An outer-rotor motor needs the cup that carries its 28 magnets round the stator and closes their magnetic circuit, at up to 4,800 rpm and 1.1 Nm. Zero is the front face of the shaft's collar. The shaft's nose, 10.02 mm with a 1.2 mm knurl of 10.08 mm next to the collar, reaches 2.9 mm forward; the magnets, 1.8 mm thick with an outer radius of 27.2 mm and 10.5° wide, lie 2.3 to 12.3 mm behind, on a spacer ring that starts at 1.4 mm; the coils begin at 0.9 mm and are up to 46.6 mm across. Outside, the housing's bore is 49 mm until 0.7 mm in front of zero and 59 mm from there back, and a fixed baffle with a 14.6 mm hole ends 1.5 mm in front. Make 1,500 a year.

The cup is part of the magnet circuit, so it must be soft magnetic steel; 11SMnPb30 also turns quickly. At 57 mm outside it keeps 1 mm to the housing. That leaves a wall of 1.27 mm behind the magnets. Half of each magnet's 4.8 mm width, at about 1 T, has to pass through it, which makes 1.9 T. That is near saturation, so there is nothing to spare.

The floor is 1 mm thick and runs out in a cone. A square corner would strike the housing's 49 mm ledge. Inside, a step at 1.4 mm carries the spacer ring, and the 54.46 mm bore leaves a film for the glue.

A hub of 14 mm passes the baffle's hole and gives the press fit on the nose its full 2.9 mm. Six 10 mm holes in the floor take out 3.7 g.

CAD program (CadQuery, mm):

```python
"""Rotor cup. Z points to the rear, and the brief's zero, the front face of the shaft's collar, is at z = 31.9."""

from math import hypot
import cadquery as cq

GLUE = 0.06
LEAD = 0.3  # lead-in chamfer
EDGE = 0.2  # broken edge
STATOR_D = 50
STATOR_Z = 34.2
STACK = 10
STATOR_END = STATOR_Z + STACK
AIR_GAP = 0.4
MAGNET_T = 1.8
CUP_BORE = STATOR_D + 2 * (AIR_GAP + MAGNET_T)
COMB_T = 0.9
COMB_Z = STATOR_Z - COMB_T
CUP_D, CUP_Z, CUP_FLOOR, CUP_FLAT_D, CUP_CONE, CUP_STOP_D = 57, 30.9, 31.9, 45, 2, 52.4
CUP_HUB_D, CUP_HOLE_D, CUP_HOLE_PCD = 14, 10, 31
NOSE_D = 10
NOSE_Z = 29


def corners(outline):
    """The (radius, z) corners of a turned outline, with its chamfers."""
    points, out = [(row[0] / 2, row[1]) for row in outline], []
    for k, (row, (r, z)) in enumerate(zip(outline, points)):
        if len(row) == 2:
            out.append((r, z))
            continue
        for r1, z1 in (points[k - 1], points[(k + 1) % len(points)]):
            share = row[2] / hypot(r1 - r, z1 - z)
            out.append((r + (r1 - r) * share, z + (z1 - z) * share))
    return out


ROTOR_CUP = [(NOSE_D, NOSE_Z), (CUP_HUB_D, NOSE_Z, LEAD), (CUP_HUB_D, CUP_Z), (CUP_FLAT_D, CUP_Z), (CUP_D, CUP_Z + CUP_CONE),
             (CUP_D, STATOR_END, EDGE), (CUP_BORE + GLUE, STATOR_END, LEAD), (CUP_BORE + GLUE, COMB_Z), (CUP_STOP_D, COMB_Z),
             (CUP_FLAT_D, CUP_FLOOR), (NOSE_D, CUP_FLOOR, EDGE)]

holes = (
    cq.Workplane("XY", origin=(0, 0, CUP_Z))
    .polarArray(CUP_HOLE_PCD / 2, 0, 360, 6)
    .circle(CUP_HOLE_D / 2)
    .extrude(CUP_FLOOR - CUP_Z)
)

cup = (
    cq.Workplane("XZ")
    .polyline(corners(ROTOR_CUP))
    .close()
    .revolve(360, (0, 0, 0), (0, 1, 0))
    .cut(holes)
)

result = cup
```
